The cutting edge of a levelling blade is a hard steel strip with upright slots, so it can be lowered as it wears. Nuts on welded studs hold it, but the slots are nearly as wide as the nuts. Something must bridge them.

Measured from the stud line:

- 12 studs M12 at 137 mm pitch, 25 mm long from the blade's back sheet.
- Cutting strip 7.9 mm thick, top edge 22 mm above the line. Slots 17 mm wide and 28 mm high, centred on the line when new.
- The strip is set down by up to 6 mm in its life.
- Nuts: 18 mm across flats, 10.8 mm high, fully on the thread.
- The blade's sides are 1,722.6 mm apart.
- The push presses the cutting strip onto the back sheet, not onto this piece.
- Soil, grain and snow slide over it. 100 a year.

A nut 18 mm wide over a 17 mm slot bears on half a millimetre at each side. One continuous strip under all twelve nuts spreads the clamping onto the solid plate round the slots, and goes on faster than twelve loose washers.

The slots set the height. They are 28 mm high and may move down 6 mm, so their far end comes 20 mm from the stud line. A 40 mm strip still covers them then, and its top stays 2 mm below the new cutting strip's edge.

At 3.04 mm thick, strip, cutting edge and nut add up to 21.8 mm, inside the 25 mm stud. The length of 1,720.6 mm leaves 1 mm at each end.

Material sliding past would scrape paint off, so the strip is 304 stainless, laser-cut and passivated. The holes are 13.5 mm, which allows for studs that stray a little in welding.

CAD program (CadQuery, mm):

```python
"""Back clamp strip."""

import cadquery as cq

GA12 = 2.66
GA11 = 3.04
TUBE_SMALL = 25.4
CLEAR = {3: 3.4, 4: 4.5, 5: 5.5, 6: 6.6, 8: 9, 10: 11, 12: 13.5, 16: 17.5, 20: 22}  # clearance holes
BOX_HALF = 892
BOX_INNER = BOX_HALF - 2 * GA12 - TUBE_SMALL
CLAMP_HIGH = 40
BACK_STUDS = (12, 137)
BACK_STRIP_LONG = 2 * BOX_INNER - 2


def row_of(count, pitch):
    return [pitch * (k - (count - 1) / 2) for k in range(count)]


def span(size, middle=0):
    return middle - size / 2, middle + size / 2


def clamp_strip(ends, studs):
    return (
        cq.Workplane("XY", origin=(sum(ends) / 2, 0, 0))
        .box(ends[1] - ends[0], CLAMP_HIGH, GA11)
        .edges("|Z")
        .fillet(2)
        .faces(">Z")
        .workplane(origin=(0, 0, 0))
        .pushPoints([(x, 0) for x in row_of(*studs)])
        .hole(CLEAR[12])
    )


BACK_STRIP = (span(BACK_STRIP_LONG), BACK_STUDS)

result = clamp_strip(*BACK_STRIP)
```
